- Carries a small encoder board on the end of a fixed axle, inside a turning cover.
- Datum: the axle's end face, outward positive; 0° is the axle's flat.
- Axle: 12 mm across, with a flat 5 mm from its axis and an M3 thread in the middle. A bearing begins at -1.5 mm; its inner ring stands still, but the outer one turns.
- Board: 22 mm across, underside at 3.2 mm, held by two 1.6 x 5 self-tapping screws, 8.1 mm either side of the axis at 0° and 180°. The board is 1 mm thick.
- Four wires, 2.6 mm wide side by side, come along the axle 4.5 mm from its axis, at 270° (anticlockwise from the flat, seen from outside), and pass to the board's far side through a 5 mm wide notch in its edge.
- The turning parts round it leave an opening 23 mm across.
- No load but the screws'; the board's angle mustn't shift.
- 20,000 a year.

The axle's flat sets the board's angle, so the disc has a 1.2 mm deep skirt with a matching flat that slips over the axle's end. It stops 0.3 mm short of the bearing. The flat has 0.075 mm of play, which alone would let a centred disc turn about 1.3° either way. One M3 screw, set with threadlocker, clamps the disc and keeps it from shifting.

It is moulded in glass-filled nylon, parted at the underside, with draft both ways. At 21 mm across it stays inside the board's edge and clear of the turning parts.

The floor is 1.2 mm thick. A button-head screw on it rises to 2.85 mm, so it stays 0.35 mm below the board.

The board's screws reach 4 mm below it, more than the disc's 3.2 mm height. Their bosses therefore hang 1 mm below the floor and still clear the bearing by 0.5 mm. A 5 mm notch with rounded corners lets the wires through.

CAD program (build123d, mm):

```python
"""Sensor disc. z = 0 lies on the axle's end."""

import math
from build123d import *

FLOOR_UP = (Align.CENTER, Align.CENTER, Align.MIN)
FLOOR_DOWN = (Align.CENTER, Align.CENTER, Align.MAX)
SCREW_HOLE = 3.4
DOME_BEARING = dict(bore=12, outside=28, width=8, inner_ring=17.1)  # 6001-2RS
NOSE_FLAT = 5
DISC_D, DISC_T, DISC_RIM, DISC_H = 21, 1.2, 1, 3.2  # from the axle's end to the board
SKIRT_D, SKIRT_L, SKIRT_PLAY = 14.5, 1.2, 0.15
NOTCH_W = 5
NOTCH_R = 0.8
DISC_NOTCH_AT = 3.4
DISC_BOSS_D = 4
DISC_BOSS_AT = 8.1
DISC_BOSS_L = 1
ENCODER_PILOT = 1.25
ENCODER_BOARD_D = 22


def outline(*corners):
    """A flat face through corners (x, y), or (x, y, radius) where they are rounded."""
    with BuildSketch() as face:
        with BuildLine():
            Polyline(*[corner[:2] for corner in corners], close=True)
        make_face()
        for x, y, radius in (corner for corner in corners if len(corner) == 3):
            fillet(face.vertices().sort_by_distance((x, y, 0))[0], radius)
    return face.sketch


def section(*corners):
    """Half of a round piece's section, through corners (radius, z)."""
    return Plane.XZ * outline(*corners)


def drafted(depth, degrees):
    return depth * math.tan(math.radians(degrees))


def notch(at):
    """Open toward -y, from so far off the axis."""
    return outline((-NOTCH_W / 2, -at, NOTCH_R), (-NOTCH_W / 2, -ENCODER_BOARD_D), (NOTCH_W / 2, -ENCODER_BOARD_D), (NOTCH_W / 2, -at, NOTCH_R))


r, boss, socket = DISC_D / 2, DISC_BOSS_D / 2, (DOME_BEARING["bore"] + SKIRT_PLAY) / 2
lean = drafted(DISC_H - DISC_T, 2)
with BuildPart() as disc:
    revolve(section((0, -SKIRT_L), (SKIRT_D / 2 - lean, -SKIRT_L), (SKIRT_D / 2, 0), (r, 0), (r - drafted(DISC_H, 2), DISC_H),
                    (r - DISC_RIM - lean, DISC_H), (r - DISC_RIM - 2 * lean, DISC_T), (0, DISC_T)), Axis.Z)
    with GridLocations(2 * DISC_BOSS_AT, 0, 2, 1):  # screw bosses, drafted both ways from the parting
        Cone(boss, boss - drafted(DISC_H, 2), DISC_H, align=FLOOR_UP)
        Cone(boss - drafted(DISC_BOSS_L, 2), boss, DISC_BOSS_L, align=FLOOR_DOWN)
    with BuildSketch():  # takes the axle's end and its flat
        Circle(socket)
        with Locations((NOSE_FLAT + SKIRT_PLAY / 2, 0)):
            Rectangle(SKIRT_D, SKIRT_D, align=(Align.MIN, Align.CENTER), mode=Mode.SUBTRACT)
    extrude(amount=-SKIRT_L, mode=Mode.SUBTRACT)
    with BuildSketch():
        Circle(SCREW_HOLE / 2)
        add(notch(DISC_NOTCH_AT))
        with GridLocations(2 * DISC_BOSS_AT, 0, 2, 1):
            Circle(ENCODER_PILOT / 2)
    extrude(amount=DISC_H, both=True, mode=Mode.SUBTRACT)

result = disc.part
```
